Where a mixing shaft passes through the end wall of a meat trough, this housing holds its bearing and its seal. The wall is stainless sheet, 2 mm thick at one end of the machine and 2.5 mm at the other, with a 48.2 mm hole. Taking the wall's outer face as datum, a 6204 ball bearing (47 mm outside, 14 mm wide) lies from 7 to 21 mm outward. A shaft seal of 40 mm outside diameter and 7 mm width lies with its face flush with the wall's inner side. The radial load reaches 2 kN at about 20 rpm. Meat juice and detergent reach the inner side, and no crevice may stay open there. Two per machine make 3,000 a year.

Both seats must share one axis after the housing is fixed to thin sheet, so it is turned from 304 hollow bar, welded in, and only then bored.

A 48 mm spigot, 2.5 mm long, fills the hole. It ends flush in the thicker wall and stands 0.5 mm proud in the thinner one, where it feeds the inner weld bead. Beads on both sides close the joint. A thin lip, 55 mm across at the root, melts into the outer bead.

The body is 52 mm across and 21 mm long. The bearing seat is 46.97 mm for a press fit and leaves a 2.5 mm wall. At 2 kN the seat sees only 3 MPa (2,000 / (47·14)). The bearing stops against a step 7 mm out, and the 40 mm seal bore runs from there through the spigot.

CAD program (CadQuery, mm):

```python
"""Bearing boss. In the thinner idle plate its spigot stands 0.5 proud and feeds the inner bead."""

import cadquery as cq

DRIVE_T = 2.5  # the drive end plate bears the gears' forces
BEARING_D = 47
BEARING_W = 14
BEARING_SEAT = BEARING_D - 0.03  # P7, a press fit
SEAL_D = 40
BOSS_D, BOSS_L, BOSS_BEAD = 52, 21, 1.5
BOSS_SPIGOT = 48  # the spigot goes through the end plate
BREAK = 0.5  # chamfer on turned edges


def boss_outside():
    """The lip at its root is fused into the outer bead; a second bead, dressed smooth, shuts the joint round the spigot inside the tub."""
    lip = BOSS_D + 2 * BOSS_BEAD
    return [(BOSS_D - 2 * BREAK, BOSS_L), (BOSS_D, BOSS_L - BREAK), (BOSS_D, BOSS_BEAD + BREAK), (lip, BREAK), (lip, 0), (BOSS_SPIGOT, 0), (BOSS_SPIGOT, -DRIVE_T)]


def boss_inside():
    """The seats are bored after the boss is welded to its plate."""
    step = BOSS_L - BEARING_W
    return [(BEARING_SEAT + 2 * BREAK, BOSS_L), (BEARING_SEAT, BOSS_L - BREAK), (BEARING_SEAT, step), (SEAL_D + BREAK, step), (SEAL_D, step - 1), (SEAL_D, -DRIVE_T)]


profile = boss_outside() + boss_inside()[::-1]

result = (
    cq.Workplane("XZ")
    .polyline([(d / 2, z) for d, z in profile])
    .close()
    .revolve(360, (0, 0, 0), (0, 1, 0))
)
```
